We need a suspension arm that carries a hub motor at one end and a swivel castor at the other. A robot has a left and a right; that makes 6,000 a year. Datum: axle centre, in the arm's mid-plane.

- Axle: 17 mm shaft with flats 14 apart, level. A 64 × 40 mm cap, its middle 9 behind the axle, clamps it from below with four M6 at ±15 along, ±13 across from the datum. The wheel's middle is 51 mm outboard.
- Pivot: 10 mm pin, 117 ahead and 37.65 below, in a block 32 wide over its bush flanges.
- Castor: swivel 190 ahead and 23 outboard, top plate 1.5 below, M5 holes 46 × 46.
- Stops: 8 mm upright rod 62 behind; 22 mm rubber buffers end 5.7 and 33.5 above the axle. Swing −4° to +5°.

Net upward loads are 75 N at the wheel and 120 N at the castor, three times that over sills. A damper on the cap presses down with 17 N, 33 behind the axle and 32 inboard. Motor torque reaches 12 N m. Floors are wet.

At 6,000 a year a die casting pays, and it pays twice if one shape fits both sides. The castor sits 23 mm outboard with holes 46 mm apart, so its rows fall at 0 and 46 mm. I give the nose three rows, at −46, 0 and +46, and one shape serves left and right.

The body is a channel open downward, with a 4 mm roof and 4.7 mm arm walls, stiffened by slanting ribs. It draws from the die without slides. The loads roll the arm with 75 × 51 + 120 × 23 + 17 × 32 = 7.1 N m, so the ears straddle the whole pivot block, 32.8 mm apart.

The axle's seat cuts deep into the arm, so a hump adds 10 mm above it. The seat is milled 17.1 mm wide. The joint face lies 0.05 mm above the axle's lower flat, so the cap grips the axle before it closes on the arm. A slot in the roof lets the stop rod through, and the buffers meet the metal round it.

CAD program (CadQuery, mm):

```python
"""Rocker."""

import math
import cadquery as cq

SIDES = (-1, 1)  # left, right
CORNERS = ((-1, -1), (-1, 1), (1, -1), (1, 1))
WEB = 4
PLATE_Z = 30
PLATE_T = 6.35
PLATE_TOP = PLATE_Z + PLATE_T
CASTOR_AT = (190, 162)
CASTOR_H = 85
CASTOR_HOLES = 46
WHEEL_R = 86.5
BEARING = (17, 35, 10)  # 6003, sealed on both sides
AXLE_FLATS = 14
ARM_W = 39
ARM_TAIL = 86
ARM_TOP = 20
ARM_WALL, ARM_RIB, CAST_DRAFT = 4.7, 3, math.tan(math.radians(1.2))
HUMP, HUMP_X = 10, (24, 44)  # over the axle: height, half length of the top and of the foot
NIP, SEAT_R, CAST_STOCK = 0.05, 3.05, 0.5  # the cap closes on the rocker once it has nipped the axle by so much
JOINT_Z = NIP - AXLE_FLATS / 2
ARM_LOW = JOINT_Z - CAST_STOCK
NOSE, NOSE_Z = (58, 104), CASTOR_H - WHEEL_R  # it takes the castor on either side, so that left and right are one casting
NOSE_HOLES = [(i * CASTOR_HOLES / 2 - CASTOR_AT[0], j * CASTOR_HOLES) for i in SIDES for j in (-1, 0, 1)]
PIVOT_BLOCK = (50, 30, 25)
PIN_D = 10
PIVOT = (-117, PLATE_TOP + PIVOT_BLOCK[2] / 2 - WHEEL_R)
FORK_GAP, FORK_ROOT, FORK_TIP = 32.8, PIVOT[1] + 16, PIVOT[1] - 10.5
CAP, CAP_X = (64, 40, 15), 9  # its tail carries the damper
CAP_SCREWS = [(15 * i, 13 * j) for i, j in CORNERS]
ROD_X = 62
ROD_SLOT = (20, 10, 4.5, (ROD_X + 1, 0))  # in the rocker, round the rod's sweep
PITCH = {3: 0.5, 4: 0.7, 5: 0.8, 6: 1, 8: 1.25}


def mirrored(half):
    """A whole outline from its half on the side of +x."""
    return [*half, *((-p[0], *p[1:]) for p in reversed(half))]


def outline(work, corners):
    """A closed wire on a workplane within corners (x, y) or (x, y, radius)."""
    points, turns = [cq.Vector(*c[:2]) for c in corners], []
    for k, (corner, p) in enumerate(zip(corners, points)):
        if len(corner) < 3:
            turns.append((p,))
            continue
        back, on = (points[k - 1] - p).normalized(), (points[(k + 1) % len(points)] - p).normalized()
        half = back.getAngle(on) / 2
        reach = corner[2] / math.tan(half)
        middle = p + (back + on).normalized() * (corner[2] * (1 / math.sin(half) - 1))
        turns.append((p + back * reach, middle, p + on * reach))
    last = turns[-1][-1]
    work = work.moveTo(last.x, last.y)
    for turn in turns:
        if (turn[0] - last).Length > 1e-6:
            work = work.lineTo(turn[0].x, turn[0].y)
        if len(turn) == 3:
            work = work.threePointArc(turn[1], turn[2])
        last = turn[-1]
    return work.close()


def prism(corners, reach):
    """A side view (x, z), extruded to reach on either side."""
    return outline(cq.Workplane("XZ", origin=(0, reach, 0)), corners).extrude(2 * reach)


def oblong(width, height, radius, at):
    """Corners of a rounded rectangle."""
    return [(at[0] + i * width / 2, at[1] + j * height / 2, radius) for i, j in ((1, -1), (1, 1), (-1, 1), (-1, -1))]


def flared(size, start, end, slope):
    """A rounded rectangle (width, height, radius, centre) that widens from start to end."""
    width, height, radius, at = size
    grow = slope * abs(end - start)
    levels = [(start, oblong(*size)), (end, oblong(width + 2 * grow, height + 2 * grow, radius + grow, at))]
    wires = [outline(cq.Workplane("XY", origin=(0, 0, z)), corners).val() for z, corners in levels]
    return cq.Workplane(obj=cq.Solid.makeLoft(wires, True))


def block(x, y, z):
    return cq.Solid.makeBox(x[1] - x[0], y[1] - y[0], z[1] - z[0], cq.Vector(x[0], y[0], z[0]))


def peg(at, length, d, end_d):
    """An upright cone that ends at end_d."""
    return cq.Solid.makeCone(d / 2, end_d / 2, length, cq.Vector(*at))


def turned(profile):
    """A solid of revolution about z from corners (radius, z)."""
    return outline(cq.Workplane("XZ"), profile).revolve(360, (0, 0, 0), (0, 1, 0))


def tapped(at, d, depth):
    """A blind thread, with its drilled hole three pitches deeper."""
    core, floor = (d - PITCH[d]) / 2, depth + 3 * PITCH[d]
    return turned([(0, 0), (d / 2, 0), (d / 2, depth), (core, depth), (core, floor), (0, floor + 0.6 * core)]).translate(at)


def shifted(line, by):
    """An open line of corners, moved to its right; its radii follow."""
    points, out = [cq.Vector(*c[:2]) for c in line], []
    for k, (corner, p) in enumerate(zip(line, points)):
        a = (p - points[k - 1] if k else points[1] - p).normalized()
        b = (points[k + 1] - p if k + 1 < len(line) else p - points[k - 1]).normalized()
        q = p + cq.Vector(a.y + b.y, -a.x - b.x) * (by / (1 + a.dot(b)))
        out.append((q.x, q.y, *(r + by * math.copysign(1, a.cross(b).z) for r in corner[2:])))
    return out


def rocker_body(wall=0, rib=0):
    """A channel that is open downward, with a hump over the axle, and its wide nose; inside, each has a wall of its own."""
    nose, roof, narrow = -CASTOR_AT[0], min(wall, WEB), HUMP * CAST_DRAFT
    arm = (ARM_TAIL - nose - 2 * rib, ARM_W - 2 * (wall + narrow), 7 - wall, ((ARM_TAIL + nose) / 2, 0))
    back = shifted(mirrored([(300, ARM_TOP), (HUMP_X[1], ARM_TOP, 10), (HUMP_X[0], ARM_TOP + HUMP, 10)]), -roof)
    wide = (NOSE[0] - 2 * rib, NOSE[1] - 2 * rib, 6 - rib, (nose, 0))
    body = (
        flared(arm, ARM_TOP + HUMP + 1 - roof, FORK_TIP - 5 - wall, CAST_DRAFT)
        .union(flared(wide, ARM_TOP + 1 - roof, FORK_TIP - 5 - wall, CAST_DRAFT))
        .cut(prism([*back, (-300, 100), (300, 100)], 120))
    )
    return (
        body.edges()
        .filter(lambda e: e.BoundingBox().zmin > 0 and (abs(e.Center().y) > 1 or abs(e.Center().x) > ROD_X))
        .fillet(1.5)
    )


def under_rocker():
    """All that lies under its side view: the nose, the ears of the pivot, and the axle's seat with stock for the mill."""
    seat = mirrored([(BEARING[0] / 2 - 0.25, ARM_LOW), (BEARING[0] / 2 - 0.9, AXLE_FLATS / 2 - CAST_STOCK, SEAT_R - CAST_STOCK)])[::-1]
    ears = [(PIVOT[0] - 22, NOSE_Z, 12), (PIVOT[0] - 10, FORK_TIP, 10), (PIVOT[0] + 12, FORK_TIP, 10), (PIVOT[0] + 46, ARM_LOW, 8)]
    return prism([(-300, -120), (-300, NOSE_Z), *ears, *seat, (200, ARM_LOW), (200, -120)], 120)


def rod_slot():
    return flared(ROD_SLOT, ARM_TOP, ARM_TOP - WEB - 1, 0.1)


def boss_cores():
    """They thin the roots of the bosses from above."""
    core = lambda top, floor: turned([(0, top), (3.5, top), (2.8, floor, 1), (0, floor)])
    return [
        *(core(ARM_TOP + HUMP, ARM_TOP - 8).translate((*p, 0)) for p in CAP_SCREWS),
        *(core(ARM_TOP, ARM_TOP - 3.5).translate((*p, 0)) for p in NOSE_HOLES),
    ]


def rocker_casting():
    span, low, high = ARM_W - ARM_WALL - 2, ARM_TOP - WEB, ARM_TOP + HUMP - WEB
    bosses = [*(((*p, NOSE_Z), 5, low) for p in NOSE_HOLES), *(((*p, ARM_LOW), 6, high) for p in CAP_SCREWS)]
    rib = lambda width, roof: mirrored([(width / 2, NOSE_Z), (width / 2 + 0.6, roof, 0.8), (width, roof), (width, roof + 1)])
    ribs = [
        (0, 0, span, rib(WEB, high)),
        (-CASTOR_AT[0], 90, CASTOR_HOLES, rib(ARM_RIB, low)),
        *((-58 - 28 * k, 30 * (-1) ** k, 1.2 * span, rib(ARM_RIB, low)) for k in range(4)),
    ]
    casting = rocker_body().cut(rocker_body(ARM_WALL, ARM_RIB))
    for x, angle, length, section in ribs:
        casting = casting.union(prism(section, length / 2).rotate((0, 0, 0), (0, 0, 1), angle).translate((x, 0, 0)))
    for tip, d, roof in bosses:
        casting = casting.union(peg(tip, roof + 0.5 - tip[2], 2 * d, 2.2 * d))
    casting = casting.cut(under_rocker()).cut(rod_slot())
    for core in boss_cores():
        casting = casting.cut(core)
    for tip, d, _ in bosses:
        casting = casting.cut(peg(tip, 2.3 * d, d - PITCH[d] - 0.3, d - PITCH[d] - 1.4))
    return casting


AXLE_SEAT, JOINT_X = BEARING[0] + 0.1, [CAP_X + s * (CAP[0] / 2 + 0.5) for s in SIDES]

rocker = (
    rocker_casting()
    .cut(prism(mirrored([(AXLE_SEAT / 2, FORK_TIP), (AXLE_SEAT / 2, AXLE_FLATS / 2, SEAT_R)]), ARM_W))
    .cut(block(JOINT_X, (-ARM_W, ARM_W), (FORK_TIP, JOINT_Z)))
    .cut(block((PIVOT[0] - 50, PIVOT[0] + 50), (-FORK_GAP / 2, FORK_GAP / 2), (FORK_TIP - 1, FORK_ROOT)))
)
for p in CAP_SCREWS:
    rocker = rocker.cut(tapped((*p, JOINT_Z), 6, 12))
for p in NOSE_HOLES:
    rocker = rocker.cut(tapped((*p, NOSE_Z), 5, 12))
rocker = rocker.cut(cq.Workplane("XZ", origin=(PIVOT[0], ARM_W, PIVOT[1])).circle(PIN_D / 2).extrude(2 * ARM_W))

result = rocker
```
